Please design the bearing between a steering cylinder's mounting ball and its foot. Two are used per cylinder, one in each half of the foot, so 6,000 a year.

All sizes are from the ball's centre. The ball is 35.8 mm in diameter. Along each side it has a keyway parallel to the cylinder, 6.2 mm wide, with its floor 14 mm out. The foot's socket is 40 mm in diameter, and in line with the keyway it has a 6.1 mm hole whose floor is 22 mm out. The foot splits on the upright plane through the cylinder's axis.

The ball's neck is 25 mm in diameter and must swing 10 degrees every way. The cylinder must not roll, because its ports have to stay on top.

Thrust is 2.1 kN along the axis, both ways, with slow swinging. Expect salt damp, no greasing, and replacement when worn.

Slow, ungreased swinging in salt air suits acetal, and 6,000 a year suits injection moulding. The part is a half shell with an even 2 mm wall, 36 mm inside, which leaves the ball 0.2 mm of play. It stops 0.15 mm short of the split plane, so the foot closes on its own faces and not on the shells.

The shell reaches 35.8 degrees to each side of the ball's equator. That puts its rim where the neck touches at 10 degrees, and leaves about 306 mm² under thrust: 2,089 / 306 = 7 MPa.

One 6 mm pin does both locking jobs. Outward it sits 1.3 mm deep in the foot; inward it ends 15 mm from the centre, in the ball's keyway, and holds roll to about 0.45 degrees each way: 0.32 from its play in the keyway and 0.13 from its play in the foot's hole. A 2.5 mm core hole keeps the pin from being a thick lump. The gate is on the pin's outer end, which stops 0.7 mm short of the hole's floor to clear the gate's stub. Everything draws in one straight pull.

The model, in CadQuery:

```python
"""Ball seat. About the ball's centre; the peg points to -y."""

import math

import cadquery as cq

SOCKET_D = 40
SHELL_D = 36
SHELL_GAP = 0.15
SHELL_ANGLE = 35.8  # to each side of the equator; the ball's neck meets the rim at the end of the swing
PEG_D = 6
PEG_Y = 21.3
STUD_Y = 15
PEG_CORE_D, PEG_CORE_Y = 2.5, 17

inner, outer = (
    (d / 2 * math.sin(math.radians(SHELL_ANGLE)), d / 2 * math.cos(math.radians(SHELL_ANGLE)))
    for d in (SHELL_D, SOCKET_D)
)

seat = (
    cq.Workplane("XY")
    .moveTo(-outer[0], outer[1])
    .threePointArc((0, SOCKET_D / 2), outer)
    .lineTo(*inner)
    .threePointArc((0, SHELL_D / 2), (-inner[0], inner[1]))
    .close()
    .revolve(360, (0, 0, 0), (1, 0, 0))
)
half = cq.Workplane("XZ").workplane(offset=SHELL_GAP).rect(2 * SOCKET_D, 2 * SOCKET_D).extrude(SOCKET_D)
peg = cq.Workplane("XZ").workplane(offset=STUD_Y).circle(PEG_D / 2).extrude(PEG_Y - STUD_Y)
core = cq.Workplane("XZ").workplane(offset=PEG_CORE_Y).circle(PEG_CORE_D / 2).extrude(PEG_Y)

result = seat.intersect(half).union(peg).cut(core)
```
